An axle drive rides on a pallet on three points, and this part is the rear one. The pallet's top is 592 mm above the floor. From below it offers two M10 screws, 52 mm apart along the direction of travel, which reach 17 mm above the top. The drive's boss, 44 mm across, must rest 656 mm above the floor, midway between the screws, and has a 12.5 mm hole, 20 mm deep, by which the drive is located. The load may reach 300 kg, of which about a third stands here. In an emergency stop sideways, 480 N may act at the boss if the other two points have play. Dry hall, 60 a year.

Height is fixed at 656 - 592 = 64 mm; the rest follows from the screws and the pin. I mill it from 25 mm S235 plate. Steel gives strong blind threads and a firm seat for a pressed pin, and at this size its weight hardly counts.

A 12 × 30 mm dowel pin sits 16 mm deep in the top and stands 14 mm out, so it locates the drive's 12.5 mm hole without touching its bottom. The bore has a lead-in, and 6.5 mm of steel stays on either side.

Sideways the foot is only 25 mm wide. The stop gives 480 N × 64 mm = 31 N m, and over half the foot's width that pulls 2.5 kN on two M10 screws, a small part of their preload.

Along the vehicle the foot is 86 mm long, to cover both screws. Above 42 mm the flanks slope in to a top 34 mm long, which still carries the boss over most of its width.

The part in FreeCAD (millimetres):

```python
"""Rear support. The origin is midway between the screws, in the foot's face on the pallet's top, 592 above the floor; y runs along the vehicle and z up."""

import FreeCAD as App
import Part
from FreeCAD import Vector

PALLET_TOP = 592
STAND_T, STAND_W, STAND_BOLT = 25, 86, 26
REAR_STAND = (0, 112, 656)
THREADS = {3: (0.5, 3.4, 5.5, 5.7, 6.72, 2.5), 4: (0.7, 4.5, 7, 7.6, 8.96, 3), 5: (0.8, 5.5, 8.5, 9.5, 11.2, 4), 6: (1, 6.6, 10, 10.5, 13.44, 5),
           8: (1.25, 9, 13, 14, 17.92, 6), 10: (1.5, 11, 16, 17.5, 22.4, 8), 12: (1.75, 13.5, 18, 21, 26.88, 10)}
UP = Vector(0, 0, 1)
DOWN = Vector(0, 0, -1)


def mirrored(points):
    """A symmetric outline from its right half."""
    return [*points, *[(-y, z) for y, z in reversed(points)]]


def round_corners(shape, z, radius):
    """Rounds the edges that run along x at height z."""
    edges = [e for e in shape.Edges
             if abs(e.CenterOfMass.x) < 0.01 and abs(e.CenterOfMass.z - z) < 0.01 and abs(e.Length - STAND_T) < 0.01]
    return shape.makeFillet(radius, edges)


def holes(shape, points, d, depth, way=DOWN):
    for p in points:
        shape = shape.cut(Part.makeCylinder(d / 2, depth, Vector(*p), way))
    return shape


def cones(shape, points, wide, narrow, way=DOWN):
    for p in points:
        shape = shape.cut(Part.makeCone(wide / 2, narrow / 2, (wide - narrow) / 2, Vector(*p), way))
    return shape


def seats(shape, points, d, depth, way=DOWN):
    """Reamed or bored holes with a lead-in."""
    shape = holes(shape, points, d, depth, way)
    return cones(shape, points, d + 1, d, way)


def tapped(shape, points, size, grip, way=DOWN):
    """Blind threads for a screw that goes in by grip."""
    pitch = THREADS[size][0]
    shape = holes(shape, points, size, grip + 2 * pitch, way)
    return holes(shape, points, round(size - pitch + 0.01, 1), grip + 5 * pitch, way)


top = REAR_STAND[2]

height, half = top - PALLET_TOP, STAND_W / 2
outline = [Vector(-STAND_T / 2, y, z) for y, z in mirrored([(half, 0), (half, 42), (17, height)])]
post = Part.Face(Part.makePolygon([*outline, outline[0]])).extrude(Vector(STAND_T, 0, 0))
post = round_corners(post, 42, 4)
post = round_corners(post, height, 3)

post = tapped(post, [(0, y, 0) for y in (-STAND_BOLT, STAND_BOLT)], 10, 17, UP)
post = seats(post, [(0, 0, height)], 12, 16)
post = post.cut(Part.makeCone(0, 5.9, 3.5, Vector(0, 0, height - 19.5)))

result = post.removeSplitter()
Part.show(result)
```
